On the side of a robot's wrist, two belts run in a shallow case. This piece closes the case and comes off for belt service. Datum: the pulley axis at the case's wide end, on its open face, with the other axis at (-320, 0).

- The case's rim is a band round two circles, of 148 mm radius at the datum and 90 mm at the other axis. Its opening has radii of 131 and 73 mm.
- Fourteen M8 threads, 16 mm deep, stand at even steps of 96 mm on a parallel line with radii of 140 and 82 mm. One is close to the upper end of the small arc.
- The highest part inside is a screw head at (-156, 48), 13 mm above the face.
- The belts must stay dry when the robot is hosed down (IP65).
- No working load, but the wrist gets knocked against fixtures.
- Needed: 300 a year.

Knocks and water decide this piece. It is a sand-cast A356 lid, 40 mm high with a 10 mm roof, and its hollow is 30 mm deep. That leaves 17 mm above the screw head inside, so a dent doesn't reach the drive.

The rim is about 21 mm wide, which leaves more than 6 mm of metal between each screw hole and the hollow. The case's opening is a little wider than the hollow, so 4.5 mm of that (140 - 4.5 - 131) lies on the case's rim, and there the sealing compound runs unbroken inside the screws. Its outline stands 2 mm outside the case's rim, so a small mismatch between the two castings doesn't uncover the joint.

The outer walls have 2° of draft and the hollow 4°, and the outer edge is rounded by 18 mm. The rim is the only face that is milled all round. The screw holes are drilled from outside, with flats sunk 8 mm below the roof, so the heads lie on 32 mm of solid rim and end level with the roof. On the rounded edge their outer sides stand free.

The model, in OpenSCAD:

```openscad
// Fork cover.

$fn = 96;

STOCK = 4;
DRAFT = 2;
CLEARANCE = 9;   // M8
SPOT_FACE = 15;
CROSS_X = -320;
COVER_HEIGHT = 40;
COVER_GRIP = 32;
BELT_CASE_R = [92, 150];
BELT_CASE_WALL = 19;
BELT_CASE_FN = 180;
SCREWS = 14;
eps = 0.01;

BELT_CASE = [[CROSS_X, 0, BELT_CASE_R[0]], [0, 0, BELT_CASE_R[1]]];

function polar(r, angle) = r * [cos(angle), sin(angle)];

// The point a fraction f of the way round the belt case outline,
// counter-clockwise from the upper end of the small arc.
function outline_at(f, grow = 0) =
    let (
        a = [CROSS_X, 0],
        r = BELT_CASE_R[0] + grow,
        R = BELT_CASE_R[1] + grow,
        turn = 90 + asin((R - r) / -CROSS_X),
        small_arc = r * (360 - 2 * turn) * PI / 180,
        large_arc = R * 2 * turn * PI / 180,
        side = sqrt(CROSS_X * CROSS_X - (R - r) * (R - r)),
        s = f * (small_arc + large_arc + 2 * side),
        s1 = s - small_arc,
        s2 = s1 - side,
        s3 = s2 - large_arc
    )
    s1 < 0 ? a + polar(r, turn + s / r * 180 / PI) :
    s2 < 0 ? (a + polar(r, -turn)) * (1 - s1 / side) + polar(R, -turn) * s1 / side :
    s3 < 0 ? polar(R, -turn + s2 / R * 180 / PI) :
    polar(R, turn) * (1 - s3 / side) + (a + polar(r, turn)) * s3 / side;

COVER_SCREWS = [for (k = [0 : SCREWS - 1]) outline_at((k + 0.05) / SCREWS, grow = -10)];

// Half section of a drafted boss standing on z = 0, with a rounded top edge.
module half_section(r, height, draft, fillet, steps = 12) {
    z = height - fillet;
    x = r - z * tan(draft) - fillet / cos(draft);
    polygon(concat(
        [[0, 0], [r, 0]],
        [for (i = [0 : steps]) [x, z] + polar(fillet, draft + (90 - draft) * i / steps)],
        [[0, height]]
    ));
}

// A drafted band drawn round the belt case circles.
module belt_case(height, draft, fillet, grow = 0) {
    hull()
        for (c = BELT_CASE)
            translate([c[0], c[1], -STOCK])
                rotate_extrude($fn = BELT_CASE_FN)
                    half_section(c[2] + grow, height, draft, fillet);
}

module cover_casting() {
    difference() {
        belt_case(COVER_HEIGHT + STOCK, DRAFT, 18);
        translate([0, 0, -eps])
            linear_extrude(eps * 2, center = true)
                square(eps, center = true);
        belt_case(COVER_HEIGHT + STOCK - 10, 2 * DRAFT, 8, grow = -BELT_CASE_WALL - 2);
    }
}

// Machining stock below the joint face.
module joint_face() {
    hull()
        for (c = BELT_CASE)
            translate([c[0], c[1], -STOCK - 1])
                cylinder(r = c[2] + 3, h = STOCK + 1, $fn = BELT_CASE_FN);
}

// Clearance holes, and counterbores down to the grip height.
module screw_seats() {
    for (p = COVER_SCREWS)
        translate([p[0], p[1], 0]) {
            translate([0, 0, -1])
                cylinder(d = CLEARANCE, h = COVER_GRIP + 1 + eps);
            translate([0, 0, COVER_GRIP])
                cylinder(d = SPOT_FACE, h = COVER_HEIGHT - COVER_GRIP + eps);
        }
}

difference() {
    cover_casting();
    joint_face();
    screw_seats();
}
```
